- Moves coolant in an immersed pump: 55 L/min with the outlet open, 30 L/min against 2 m, at 2,840 rpm (3,400 on 60 Hz).
- Datum: the chamber's machined floor, on the axis. The machined ceiling is 16.5 mm above it, and unbroken from the hole at its centre out to 32.5 mm radius.
- Liquid enters at both sides: through a 28 mm hole in the floor, and a 25 mm hole in the ceiling round the shaft. Neither has a seal, so pressure must not spill from either.
- The spiral outer wall comes nearest at 35.5 mm radius. Seen from above, it widens clockwise, and the shaft turns clockwise too.
- Driven by a knurled brass hub, 14 mm across, from 0.8 to 17 mm above the datum.
- Starting torque 1.7 N·m; the shaft bears at most 100 N of thrust.
- Chips up to 3 mm; 0 to 60 °C; may run dry.
- Annual quantity 12,000.

Two open inlets suggest a symmetrical impeller: a disc at mid-height with like vanes on both faces. Each side then holds back its own inlet, and the thrusts largely cancel.

At 64 mm across the tip runs at 9.5 m/s on 50 Hz; u²/2g is 4.6 m, which leaves margin for losses over 2 m. The rim clears the outer wall by 3.5 mm, so 3 mm chips pass.

The disc is 2.5 mm thick and the six backward-curved vanes on each face are 6.2 mm high, which leaves 0.8 mm to floor and ceiling. Slivers can still wedge there.

Acetal does not rust and takes up little water. It is injection moulded over the brass hub, with a 19 mm boss round the knurl. The starting torque shears that surface by only 243 N/374 mm² = 0.65 MPa. Vanes of 2.2 mm nearly match the disc, so the walls cool evenly, and 1° of taper frees them from the mould.

CAD program (build123d, mm):

```python
"""Impeller. Double entry: like vanes under and over the disc, fed through the holes in the chamber's floor and ceiling; z = 0 is the shaft's end, 1.3 mm above the floor."""

from math import cos, radians, sin
from build123d import *

CHAMBER_H = 16.5
IMPELLER_D, DISC_T, VANES, VANE_T, VANE_GAP = 64, 2.5, 6, 2.2, 0.8  # the gap is the same at floor and ceiling
VANE_LINE = ((14, 8), (22, 32), (31, 52))  # radius and angle, curved backward
BOSS_D, BOSS_H = 19, 8.5  # acetal round the knurl of the brass hub
SLEEVE_D = 14
HUB_PROUD = 0.5  # the hub ends this far below the shaft, so that a washer screwed to the shaft's end clamps it
VANE_H = (CHAMBER_H - DISC_T) / 2 - VANE_GAP
DISC_Z = CHAMBER_H / 2 - VANE_GAP - HUB_PROUD  # the disc's middle, above the shaft's end


def polar(r, angle):
    return r * cos(radians(angle)), r * sin(radians(angle))


def turned(points, round_at=(), radius=1):
    """A solid of revolution about z from (r, z) corners; those numbered in round_at are rounded."""
    with BuildPart() as part:
        with BuildSketch(Plane.XZ) as section:
            Polygon(*points, align=None)
            if round_at:
                fillet([section.vertices().sort_by_distance(points[k])[0] for k in round_at], radius)
        revolve()
    return part.part


with BuildSketch() as vanes:
    with BuildLine(mode=Mode.PRIVATE) as line:
        ThreePointArc(*(polar(r - VANE_T / 4, a) for r, a in VANE_LINE))
    with PolarLocations(0, VANES):
        SlotArc(line.wire(), VANE_T)
face, end = DISC_Z + DISC_T / 2, DISC_Z + BOSS_H / 2
with BuildPart() as part:
    add(turned([(SLEEVE_D / 2, DISC_Z), (IMPELLER_D / 2, DISC_Z), (IMPELLER_D / 2, face), (BOSS_D / 2, face),
                (BOSS_D / 2 - 0.2, end), (SLEEVE_D / 2, end)], (3, 4), 1))
    extrude(Pos(0, 0, face) * vanes.sketch, VANE_H, dir=(0, 0, 1), taper=1)
    mirror(about=Plane.XY.offset(DISC_Z))

result = part.part
```
